Printed ASA belt pulleys on a tracked robot are too soft to be keyed to their shafts, so each needs an insert that takes the torque, 14 N m at peak, and spreads it into the plastic. The shaft is 12 mm, and its 4 mm key stands 1.5 mm proud and engages over about 27 mm. The pulley is at least 37.8 mm wide and has lightening holes that begin 14.5 mm from the axis. The insert's outer end also spaces the pulley from a ball bearing, whose outer ring begins at a diameter of 19 mm and must not be touched. Eight go into a robot, 160 a year.

The key's side carries 14 N m at a radius of 6.75 mm, about 2.1 kN. Over 1.5 x 27 mm that is 51 MPa: easy for aluminium, too much for ASA.

To hand the torque on, I use hexagon bar of 19 mm, so the driving flats come with the stock. With half of each flat bearing over some 31 mm, the plastic sees about 5 MPa. The corners reach 11 mm from the axis and leave more than 3 mm of plastic before the lightening holes.

The bar is cut to 33 mm of hexagon, turned at one end, reamed and broached. The bore is 12.02 mm, so that it slides on without rocking. The turned end is a boss 17 mm across and 1 mm high. It meets the bearing's inner ring and stays clear of the outer one.

CAD program (CadQuery, mm):

```python
"""Pulley hub. Takes the key's load, and passes it to the printed pulley by its flats."""

import math

import cadquery as cq

AXLE_D = 12
AXLE_KEY = 4
PULLEY_HUB_AF, PULLEY_HUB_L, PULLEY_BOSS = 19, 33, (17, 1)
KEYWAY = {2: 1, 3: 1.4, 4: 1.8}
LEAD_IN = 0.4


def keyed_bore(body, d, key, length, play=0):
    """A hub's bore with its keyway to DIN 6885, toward +x."""
    keyway = cq.Workplane("XY").box(
        d / 2 + KEYWAY[key], key + play, length, centered=(False, True, False)
    )
    return (
        body.faces(">Z")
        .workplane(origin=(0, 0, 0))
        .hole(d + play)
        .edges(cq.selectors.RadiusNthSelector(0))
        .chamfer(LEAD_IN)
        .cut(keyway)
    )


HUB_PLAY = 0.02

boss_d, boss_h = PULLEY_BOSS
hub = (
    cq.Workplane("XY")
    .polygon(6, PULLEY_HUB_AF / math.cos(math.pi / 6))
    .extrude(PULLEY_HUB_L)
    .faces(">Z")
    .workplane(origin=(0, 0, 0))
    .circle(boss_d / 2)
    .extrude(boss_h)  # bears on the inner ring of the next bearing
)
hub = keyed_bore(hub, AXLE_D, AXLE_KEY, PULLEY_HUB_L + boss_h, HUB_PLAY)

result = hub
```
